Front half of a portable car charger's control box, used outdoors and sometimes left on the drive. Datum: box centre on the seam, y up, z outwards, mm.

- Rear shell outline: half-width 49 at top, 60 from y 19 to -44, 53.5 at bottom; ends bowed out 3 to y ±133.5, corners rounded 7.
- Its tongue, 1.6 to 3 inside the outline and 1.5 high, squeezes a 2.4 gasket to 1.9.
- M3 screws from behind: (±36.5, 119), (±46.5, -12), (±40, -119), reaching z 4.
- Props: x ±42.5, y -81 to 72, top at z -0.1.
- Display board: front at z -1.9; screws (±35, 3), (±35, 62); 12.9 long touch springs at (±27, -11).
- Bezel on window: 61×46×3.5, centre (0, 37.5), over a 52×29 LCD.
- Light guide: frame's front at z 9; pipes reach z 10.9, 7.5×3.8 at (0 and ±16, 55.5), 4.8 across at (0, 19.8).
- Tyre on the face: 0.22 MPa.
- IP54; -25 to +50 °C; mains inside; 30,000 a year.

A tyre on a closed box with mains inside decides this part. I mould it in PC-ABS V0, which insulates and resists burning. A plain 3 mm face, 85 mm wide with built-in edges, would see 0.22 × 85² / 12 / 1.5 = 88 MPa, against about 55 for the material.

So fourteen cross ribs, 11 mm deep, reach down to the seam, and two long ribs stand over the props. At the widest spacing between plain ribs, one carries an 18.5 mm strip: 0.22 × 18.5 × 85² / 8 / 86 mm³ = 43 MPa. The ribs beside the display opening and the unpropped end ribs may carry more and need a test.

No rib crosses the touch springs. They sense through the 3 mm face, so the keys need no holes.

The rim is 4.8 mm wide and holds a groove 2 mm wide and 3.4 deep. With the tongue in, 1.9 mm is left for the gasket. Six bosses take brass inserts. The window lies in a 3 mm recess, on a ledge that also carries the light guide.

The part in CadQuery (millimetres):

```python
"""Front shell. Here z = 0 is the back of the box, so the brief's datum, the seam, is at z 46."""

from math import radians, tan
import cadquery as cq

WALL, RIB, DRAFT = 3, 1.4, 0.6
PILOT_HOLE = 2.3
BOSS_D = 6.4
PILOT_DEPTH = 8.4
BOX_HALF, FACE_HALF = (49, 60, 53.5), (41, 44.5, 44)
BOX_END, END_BOW, WAIST_Y, BOX_CORNER = 133.5, 3, (19, -44), 7
SEAM_Z = 46
SHOULDER_Z = 52
FACE_Z = 60
GROOVE, GROOVE_DEPTH, RIM = (1.4, 3.4), 3.4, 4.8  # in from the outline
CASE_SCREWS = [(side * x, y) for x, y in ((36.5, 119), (46.5, -12), (40, -119)) for side in (-1, 1)]
INNER_WALL_X, RIB_Y = 42.5, (-79, -57, -35, 11, 41, 70)
LID_RIBS = (*range(-109, -18, 15), 3, 11.5, 63.5, *range(70, 110, 13))
DISPLAY_Y = 37.5
BEZEL = (61, 46)
LAMPS, LAMP = [(x, 18) for x in (-16, 0, 16)], (7.5, 3.8)
EYE, EYE_D = (0, -17.7), 5.4  # the light sensor that dims the display
RECESS_Z = FACE_Z - 3
LEDGE_Z = FACE_Z - 5
LCD = (52, 29, 9.5)
BOARD_T = 1.6
DISPLAY_BOARD_Z = 42.5
DISPLAY_TOP = DISPLAY_BOARD_Z + BOARD_T
DISPLAY_SCREWS = [(x, y) for y in (3, 62) for x in (-35, 35)]


def widening(length):
    """What draft adds to a diameter over this length."""
    return 2 * abs(length) * tan(radians(DRAFT))


def post(d, root, tip):
    """A drafted boss or cored hole along z, d across at its tip."""
    radii = [(d + widening(tip - root)) / 2, d / 2]
    if tip < root:
        radii.reverse()
    return cq.Solid.makeCone(*radii, abs(tip - root), cq.Vector(0, 0, min(root, tip)))


def rod(d, z0, z1):
    return cq.Solid.makeCylinder(d / 2, z1 - z0, cq.Vector(0, 0, z0))


def block(width, height, z0, z1, draft=DRAFT):
    """A rib or pocket that narrows from z0 down to z1."""
    return (
        cq.Workplane("XY")
        .rect(width, height)
        .extrude(z0 - z1, taper=draft)
        .rotate((0, 0, 0), (1, 0, 0), 180)
        .translate((0, 0, z0))
        .val()
    )


def at(points, body):
    """A copy of the body at each point."""
    return cq.Workplane("XY").pushPoints(points).eachpoint(body)


def outline(inset, z, halves=BOX_HALF):
    top, waist, bottom = (half - inset for half in halves)
    end = BOX_END - inset
    wire = (
        cq.Workplane("XY", origin=(0, 0, z))
        .moveTo(top, end - END_BOW)
        .threePointArc((0, end), (-top, end - END_BOW))
        .lineTo(-waist, WAIST_Y[0])
        .lineTo(-waist, WAIST_Y[1])
        .lineTo(-bottom, END_BOW - end)
        .threePointArc((0, -end), (bottom, END_BOW - end))
        .lineTo(waist, WAIST_Y[1])
        .lineTo(waist, WAIST_Y[0])
        .close()
        .val()
    )
    face = cq.Face.makeFromWires(wire)
    corners = [v for v in face.Vertices() if abs(v.Y) > 100]
    return face.fillet2D(max(BOX_CORNER - inset, 2), corners).outerWire()


def box_body(*levels):
    return cq.Workplane(obj=cq.Solid.makeLoft([outline(*level) for level in levels], True))


def seam_band(outer, inner, z, height):
    band = cq.Solid.extrudeLinear(outline(outer, z), [outline(inner, z)], cq.Vector(0, 0, height))
    return cq.Workplane(obj=band)


INNER_WALLS, INNER_WALL_LENGTH = [(side * INNER_WALL_X, (RIB_Y[0] + RIB_Y[-1]) / 2) for side in (-1, 1)], RIB_Y[-1] - RIB_Y[0] + 4

ceiling = FACE_Z - WALL
# with bosses for the inserts, and ribs that bear a car's wheel
room = (
    box_body((RIM, SEAM_Z), (RIM + 0.1, SHOULDER_Z - 1), (RIM + 0.2, ceiling, [half + WALL for half in FACE_HALF]))
    .cut(at(CASE_SCREWS, post(8.5, FACE_Z, SEAM_Z)))
    .cut(at([(0, y) for y in LID_RIBS], block(2 * BOX_HALF[1], RIB + 0.5, FACE_Z, SEAM_Z)))
    .cut(at(INNER_WALLS, block(RIB + 0.5, INNER_WALL_LENGTH, FACE_Z, SEAM_Z)))
)

display_pad = (
    cq.Workplane("XY", origin=(0, DISPLAY_Y, LEDGE_Z))
    .box(BEZEL[0] + 5, BEZEL[1] + 5, ceiling - LEDGE_Z, centered=(True, True, False))
    .edges("|Z")
    .fillet(2)
)
bezel_recess = (
    cq.Workplane("XY", origin=(0, DISPLAY_Y, RECESS_Z))
    .box(BEZEL[0] + 0.4, BEZEL[1] + 0.4, FACE_Z - RECESS_Z, centered=(True, True, False))
    .edges("|Z")
    .fillet(1)
)
windows = (
    cq.Workplane("XY", origin=(0, DISPLAY_Y, LEDGE_Z))
    .rect(LCD[0] + 0.8, LCD[1] + 0.8)
    .extrude(RECESS_Z - LEDGE_Z)
    .pushPoints([(x, y - 1) for x, y in LAMPS])
    .rect(LAMP[0] + 0.4, LAMP[1] + 2.4)
    .extrude(RECESS_Z - LEDGE_Z)
    .pushPoints([(EYE[0], EYE[1] + 2)])
    .slot2D(4 + EYE_D, EYE_D, 90)
    .extrude(RECESS_Z - LEDGE_Z)
)

shell = (
    box_body((0, SEAM_Z), (0.2, SHOULDER_Z), (0.8, FACE_Z, FACE_HALF))
    .edges(cq.selectors.BoxSelector((-100, -200, SHOULDER_Z - 0.1), (100, 200, SHOULDER_Z + 0.1)))
    .fillet(4)
    .edges(">Z")
    .fillet(1.5)
    .cut(room)
    .cut(seam_band(*GROOVE, SEAM_Z, GROOVE_DEPTH))
    .cut(at(CASE_SCREWS, post(3.85, SEAM_Z, SEAM_Z + 8.5)))
    .union(display_pad)
    .union(at(DISPLAY_SCREWS, post(BOSS_D, ceiling + 0.1, DISPLAY_TOP)))
    .cut(at(DISPLAY_SCREWS, rod(PILOT_HOLE, DISPLAY_TOP, DISPLAY_TOP + PILOT_DEPTH)))
    .cut(bezel_recess)
    .cut(windows)
)

result = shell
```
